- Joins a leak detector's test port, pumps and six valves, vacuum tight; 600 a year.
- Datum: the port's vertical axis, at the height of the pump's lowest port.
- Pump: flat face at y 24; 12 mm ports at x 0, z 0, 44, 86; M5 threads at x ±24, z 22 and 107.
- Test port: foot at z 212, bore 20, O-ring 26 x 2, M4 on 42 x 26.
- Foreline: from below at x 38, z -28.
- Valves, foreline and two gauges: 36 mm square flanges, M4 on 28. One gauge reads the test port, the other the lowest pump port.
- Valves need a 24 mm chamber and a seat 32 mm deep. Sealing beads: 14 mm; roughing 10; vent and calibration 7.
- Roughing joins port and foreline; backing, lowest pump port and foreline; medium and fine, port and upper two. Vent (M10 x 1 filter) and calibration (reference leak, M4 40 apart) feed the port.
- Port air must press the roughing valve shut.

Drilling every passage in one piece saves pipes, joints and trapped volume. A billet of 108 x 44 x 240 mm weighs 3.1 kg in 6061; stainless would weigh 9 kg. All of it can be drilled and milled from six sides.

Two 18 mm galleries run upright: the port's on the axis, the foreline's 38 mm beside it. The chambers of the roughing, backing, medium and fine valves cut across them. A smaller bore leads on from each of the six seats: 12 mm, or 8 mm for roughing and 4 mm for vent and calibration, inside their beads.

The roughing valve sets the shape. From the block's left face, its seat would lie before the port's gallery, and air would push it open. I mill a notch 30 mm deep and 38 mm high for its flange. The seat then lies at x 12, 3 mm beyond the gallery, and air presses the disc on.

At 44 mm deep the sides take the 36 mm flanges. O-ring grooves for pump and test port are cut in the block.

The model, in CadQuery:

```python
"""Valve block.

The solid's z starts at its underside, 28 mm below the pump's lowest port. The heights
in the constants count from the floor under the product: underside 735, lowest port 763.
"""

import cadquery as cq

INLET_SCREWS = (42, 26)
BLOCK_X, BLOCK_Y, BLOCK_Z = (-50, 58), (-20, 24), (735, 975)
GALLERY_D = 18
FORE_X = 38
PORT_D = 12
SMALL_PORT_D = 4
CHAMBER_D = 24
SEAT_DEPTH = 32
LOW_Z, MID_Z, FINE_Z, ROUGH_Z, CAL_Z = 763, 807, 849, 898, 943
PAD_W = 36
PAD_PITCH = 28
ROUGH_X, ROUGH_NOTCH, ROUGH_PORT_D, FORE_TOP = -20, PAD_W + 2, 8, ROUGH_Z + 5  # the roughing valve stands in a notch, so that its seat lies beyond the inlet gallery
BLOCK_SCREWS = [(s * 24, z) for s in (1, -1) for z in (785, 870)]
LEAK_X, VENT_X, INLET_GAUGE_X, LEAK_PITCH, SIDE_REACH = -34, 42, 2, 40, {PORT_D: 58, ROUGH_PORT_D: 58, SMALL_PORT_D: 52}  # how deep each size of seat is drilled from the sides
PAD_RING = (26, 2)
PORT_RING = (16, 2)
SQUEEZED, GROOVE_W = 0.75, 1.35  # a groove's depth and width in cords
X, Y, Z, NX, NY, NZ = (1, 0, 0), (0, 1, 0), (0, 0, 1), (-1, 0, 0), (0, -1, 0), (0, 0, -1)
SIDES = (1, -1)
PITCH = {3: 0.5, 4: 0.7, 5: 0.8, 6: 1, 8: 1.25, 10: 1.5, 12: 1.75}
CLEAR = {3: 3.4, 4: 4.5, 5: 5.5, 6: 6.6, 8: 9, 10: 11, 12: 13.5}

(front, back), (z0, z1) = BLOCK_Y, BLOCK_Z


def seat(at, out):
    """The workplane at a place on the block, whose normal runs out of the metal."""
    x, y, z = at
    return cq.Workplane(cq.Plane((x, y, z - z0), Y if out[0] else X, out))


def corners(w, h=None):
    return [(a * w / 2, b * (h or w) / 2) for a in SIDES for b in SIDES]


def drill(plane, d, depth, places=((0, 0),)):
    return plane.pushPoints(places).circle(d / 2).extrude(-depth)


def tap(plane, d, depth, places, spare=3):
    """Blind threads, drilled some pitches deeper."""
    pitch = PITCH[d]
    return drill(plane, d, depth, places).union(drill(plane, d - pitch, depth + spare * pitch, places))


def groove(plane, oring):
    """A face groove that squeezes its O-ring by a quarter."""
    inner = oring[0] / 2
    return plane.circle(inner + groove_width(oring)).circle(inner).extrude(-groove_depth(oring))


def groove_width(oring):
    return round(GROOVE_W * oring[1], 1)


def groove_depth(oring):
    return round(SQUEEZED * oring[1], 1)


VALVES = {"roughing": ((ROUGH_X, 0, ROUGH_Z), NX, ROUGH_PORT_D), "backing": ((BLOCK_X[1], 0, LOW_Z), X, PORT_D),
          "medium": ((0, BLOCK_Y[0], MID_Z), NY, PORT_D), "fine": ((0, BLOCK_Y[0], FINE_Z), NY, PORT_D),
          "vent": ((BLOCK_X[1], 0, CAL_Z), X, SMALL_PORT_D), "calibration": ((BLOCK_X[0], 0, CAL_Z), NX, SMALL_PORT_D)}
GAUGES = [(INLET_GAUGE_X, BLOCK_Y[0], CAL_Z), (0, BLOCK_Y[0], LOW_Z)]


def flange_taps(plane):
    return tap(plane, 4, 7, corners(PAD_PITCH))


body = (
    cq.Workplane("XY")
    .box(BLOCK_X[1] - BLOCK_X[0], back - front, z1 - z0, centered=False)
    .translate((BLOCK_X[0], front, 0))
)
notch = (
    cq.Workplane("XY")
    .box(ROUGH_X - BLOCK_X[0], back - front, ROUGH_NOTCH, centered=False)
    .translate((BLOCK_X[0], front, ROUGH_Z - z0 - ROUGH_NOTCH / 2))
)
body = body.cut(notch)

top = seat((0, 0, z1), Z)
body = body.cut(drill(top, GALLERY_D, z1 - MID_Z))  # inlet gallery
body = body.cut(groove(top, PAD_RING))
body = body.cut(tap(top, 4, 7, corners(*INLET_SCREWS)))

bottom = seat((FORE_X, 0, z0), NZ)
body = body.cut(drill(bottom, GALLERY_D, FORE_TOP - z0))  # foreline gallery
body = body.cut(flange_taps(bottom))

for at, out, bore in VALVES.values():
    plane = seat(at, out)
    body = body.cut(drill(plane, CHAMBER_D, SEAT_DEPTH))
    body = body.cut(drill(plane, bore, back - front if out == NY else SIDE_REACH[bore]))
    body = body.cut(flange_taps(plane))

for at, depth in zip(GAUGES, (-front, back - front)):
    plane = seat(at, NY)
    body = body.cut(drill(plane, PORT_D + 1, depth))
    body = body.cut(flange_taps(plane))

for z in (LOW_Z, MID_Z, FINE_Z):
    body = body.cut(groove(seat((0, back, z), Y), PORT_RING))

face = seat((0, front, 0), NY)  # its points are x, z
body = body.cut(drill(face, 10, -front, [(VENT_X, CAL_Z)]))  # M10 x 1 for the vent filter
body = body.cut(drill(face, 4, -front, [(LEAK_X, CAL_Z)]))
body = body.cut(tap(face, 4, 7, [(LEAK_X, CAL_Z + s * LEAK_PITCH / 2) for s in SIDES]))
body = body.cut(drill(face, CLEAR[5], back - front, BLOCK_SCREWS))
body = body.cut(drill(face, 10, 6.5, BLOCK_SCREWS))

result = body
```
